- Sprung sliding contact for 50 A, half the current of an outdoor fuse cutout. Two in each: 200,000 a year.
- Datum: the fuseholder's pivot axis.
- It is riveted under a flat plate whose lower face is 38.5 above the datum, by two 4 mm rivets 25 and 33 behind it.
- A cam on the holder, 7 mm wide, its middle 2 mm inward of the rivets' centreline, touches the contact 9.9 behind the axis and 3 above it. The face there leans 6 degrees from vertical, lower end forward, and the cam wipes it as the holder closes.
- A steel leaf behind presses it onto the cam with about 37 N; together they must reach 50 N.
- A wall stands 5.5 mm from the rivets' centreline on the outer side.
- Rain, sun, -40 to 55 °C.

Copper must carry the current here and also supply the 13 N or more that the steel leaf leaves open. CuCr1Zr strip does both. It is stamped in a progressive die and silvered for the wiping joint.

A section of 10 × 1.5 mm carries 50 A at 3.3 A/mm² and clears the wall by 0.5 mm. The strip runs forward under the plate, then turns down at 84 degrees and ends 8 mm beyond the point of touch.

Formed 2.5 degrees more open than it sits, it is pushed back 1.5 mm at the cam. With 35 mm of leg down to the cam and about 11 mm of free strip before the rivets, that gives 128,000 × 2.8 × 1.5 / (35² × 22.7) = 19 N, so 56 N in all. Even if the section at a rivet hole took the whole moment, stress would be 19 × 35 / 2.2 = 300 MPa, which calls for hard strip.

The part in CadQuery (millimetres):

```python
"""Lower contact, drawn as it sits against the cam; as formed it stands 2.5 degrees more open.

The origin lies 62.5 behind the pivot axis and 43.5 above it, midway across the strip; x points to the rear and y down.
"""

from math import cos, radians, sin, tan
import cadquery as cq


def polar(r, angle, about=(0, 0)):
    return about[0] + r * cos(radians(angle)), about[1] + r * sin(radians(angle))


ARM_Y = 141
BOLT_X = -57.5
PIVOT = (-120, 184.5)
CAM_REACH = 9.5
STRIP_T = 1.5
RIVET_HOLE = 4.1
JAW = (PIVOT[0] - BOLT_X, PIVOT[1] - ARM_Y)
HINGE_T = 5
CONTACT_W = 10
CONTACT_SLANT = 6
CONTACT_REAR = -24.5
CONTACT_RIVETS = (-37.5, -29.5)
CONTACT_ENDS = (1.5, 2)


def contact_path(below, past):
    """A leaf whose middle lies so far below the plate and from the cam, and ends so far past `touch`.

    `touch` is the leaf's point nearest the pivot axis; the cam bears 4 above it.
    """
    touch = polar(CAM_REACH + below, CONTACT_SLANT, JAW)
    y = HINGE_T + below
    return (CONTACT_REAR, y), (touch[0] + (touch[1] - y) * tan(radians(CONTACT_SLANT)), y), polar(past, CONTACT_SLANT + 90, touch)


CONTACT_PATH = contact_path(STRIP_T / 2, 4)
rear, bend, tip = CONTACT_PATH
t = STRIP_T
r = STRIP_T

# Corners of the strip's edge, on the outside and the inside of the bend
mitre = t / 2 * tan(radians((90 - CONTACT_SLANT) / 2))
outer = (bend[0] - mitre, bend[1] - t / 2)
inner = (bend[0] + mitre, bend[1] + t / 2)
section = [
    (rear[0], rear[1] - t / 2),
    outer,
    polar(-t / 2, CONTACT_SLANT, tip),
    polar(t / 2, CONTACT_SLANT, tip),
    inner,
    (rear[0], rear[1] + t / 2),
]

leaf = (
    cq.Workplane("XY")
    .polyline(section)
    .close()
    .extrude(CONTACT_W / 2, both=True)
    .edges(cq.selectors.NearestToPointSelector((*outer, 0)))
    .fillet(r + t)
    .edges(cq.selectors.NearestToPointSelector((*inner, 0)))
    .fillet(r)
)

# Rounded corners at the rear and at the tip
leaf = leaf.edges("|Y").fillet(CONTACT_ENDS[0])
leaf = leaf.faces(">Y").edges("not |Z").fillet(CONTACT_ENDS[1])

rivet_holes = (
    cq.Workplane("XZ")
    .pushPoints([(x, 0) for x in CONTACT_RIVETS])
    .circle(RIVET_HOLE / 2)
    .extrude(-2 * HINGE_T)
)

result = leaf.cut(rivet_holes)
```
